Fine dust must not fall into the gap between a small linear carriage and the wall of its rail. The seal rides with the carriage. Datum: the carriage's side face, heights from the rail's base.

- The rail's wall begins 2.5 mm out from the side face and is 6 mm thick; its flat top is at 23 mm.
- A steel strip 1 mm thick, from 24 to 32.5 mm high, lies on the side face and carries the seal.
- The strip is held by two M2 cap screws, 8 mm either way from the middle, 28.5 mm high. Heads are 3.8 mm across and bear on the steel.
- Carriage and end caps are 65 mm long together; seals at the ends close the rest.
- A tool plate may lie at 33 mm.
- 250 mm/s, greased, low drag wanted. 200 a year.

The section is the same all along, so it is a nitrile profile cut to length. Nitrile stands the grease.

It is an angle. The upright leg is 1.5 mm thick and bonds to the steel strip over its full height, up to 32.5 mm, which keeps it 0.5 mm below a tool plate. The lip slopes outward and down to 6.5 mm from the side face, just past the middle of the wall's top.

Only the lip's tip touches. Drawn free it reaches 0.2 mm below the wall's top, so it bends up by that much and presses lightly, which keeps drag low. The lip thins from 1.5 mm at its root to 1.2 mm at the tip.

The length is 65 mm, to cover the caps too. Two 4.2 mm holes let the screw heads through to the steel, so the rubber is not squeezed.

The part in CadQuery (millimetres):

```python
"""Side seal 60."""

import cadquery as cq

rail_h = 23
body, top = 51, 33
cap = 7
lip_w, lip_bolts_x, lip_bolt_z = 6.5, (-8, 8), 28.5
RELIEF = 0.5
SEAL_T, CORE_T, LIP_T, LIP_BOLT = 1.5, 1, 1.2, 2  # each seal is rubber bonded on a steel core
LIP_PRESS = 0.2
HEAD = {2: 3.8, 2.5: 4.5, 3: 5.5, 4: 7, 5: 8.5, 6: 10}


def side_seal_section():
    """An angle on its core, from the block's side; the lip sweeps the top of the rail's wall."""
    low, high, face, tip = rail_h + 1, top - RELIEF, CORE_T + SEAL_T, rail_h - LIP_PRESS
    return [(CORE_T, low), (face, low), (lip_w, tip), (lip_w, tip + LIP_T), (face, low + SEAL_T), (face, high), (CORE_T, high)]


part = cq.Workplane("YZ").polyline(side_seal_section()).close().extrude(body / 2 + cap, both=True)

# screw heads
screw_heads = (
    cq.Workplane("XZ", origin=(0, CORE_T + SEAL_T, 0))
    .pushPoints([(x, lip_bolt_z) for x in lip_bolts_x])
    .circle((HEAD[LIP_BOLT] + 0.4) / 2)
    .extrude(SEAL_T)
)

result = part.cut(screw_heads)
```
